A safety scanner sits low on a truck's nose inside a bent steel guard, open at the top. Fill the space between the two, so that nothing drops in and the guard's upper edge does not fold when it hits something.

Take the truck's front face, on its centre line, as datum. The guard's inner faces are 121 mm to each side and 136 mm forward, with inside corners of 62 mm radius. Its sheet is 4 mm thick and its top edge is 212 mm above the floor; stay below that, as the scanner looks out just above. At this height the scanner is 108 mm wide with 20 mm corners, and its front is 123 mm forward. Its bracket, 200 mm wide, takes the first 4 mm off the truck's face, and its visor roofs the scanner as far as 90 mm forward.

The guard must pull off forwards with the scanner left in place. 150 a year.

Because the guard comes off forwards, the rim cannot close behind the scanner. It is a U, open toward the truck: two side plates about 63 mm wide, joined by a strip 10 mm wide in front. The ends stop 12 mm from the truck's face, clear of the bracket. So the rim alone does not keep everything out: about 16 mm stays open behind the scanner, and 8 mm between the ends and the bracket. The visor shields both from what falls straight down. Beside the bracket 12 mm stays open at each end, where small things fall through to the floor. That misses the brief, and the outline must change: from 102 mm off the centre line outward, each end must run on past the bracket's side to 2 mm from the truck's face. That leaves less than 4 mm open there, and the guard still pulls off forwards.

The opening is 116 mm wide and reaches 126 mm forward. That leaves 4 mm beside the scanner and about 3 mm in front, so a dented guard does not press on it at once.

I cut it from 4 mm S235, like the guard's sheet, so the two weld evenly. The outline is 0.15 mm smaller than the guard's inside and drops in flush with its top edge. Lying flat, it braces the guard's front and corners against a push from outside.

CAD program (build123d, mm):

```python
"""Guard rim. The origin lies on the truck's face and centre line, at the rim's underside, 208 mm above the floor; forward is -y."""

from build123d import *

WELD_GAP = 0.15  # between a cut plate and the bent one round it
GUARD_T = 4
GUARD_HALF = 125
GUARD_OUT = 140
GUARD_R = 66
SCANNER_Y = -67
UP = (0, 0, 1)


def outline(corners, plane=Plane.XY):
    """A closed outline; a corner (u, v, r) is rounded."""
    with BuildSketch(plane) as sketch:
        with BuildLine():
            Polyline(*[c[:2] for c in corners], close=True)
        make_face()
        for u, v, r in (c for c in corners if len(c) > 2 and c[2]):
            fillet(sketch.vertices().sort_by_distance((u, v, 0))[0], r)
    return sketch.sketch


def both_sides(half):
    """One half of an outline, followed by its mirror image."""
    return [*half, *[(-c[0], *c[1:]) for c in reversed(half)]]


half, out = GUARD_HALF - GUARD_T - WELD_GAP, GUARD_OUT - GUARD_T - WELD_GAP
with BuildPart() as rim:
    extrude(outline(both_sides([(half, -out, GUARD_R - GUARD_T), (half, -12), (58, -12, 4), (58, SCANNER_Y - 59, 20)])), GUARD_T, dir=UP)

result = rim.part
```
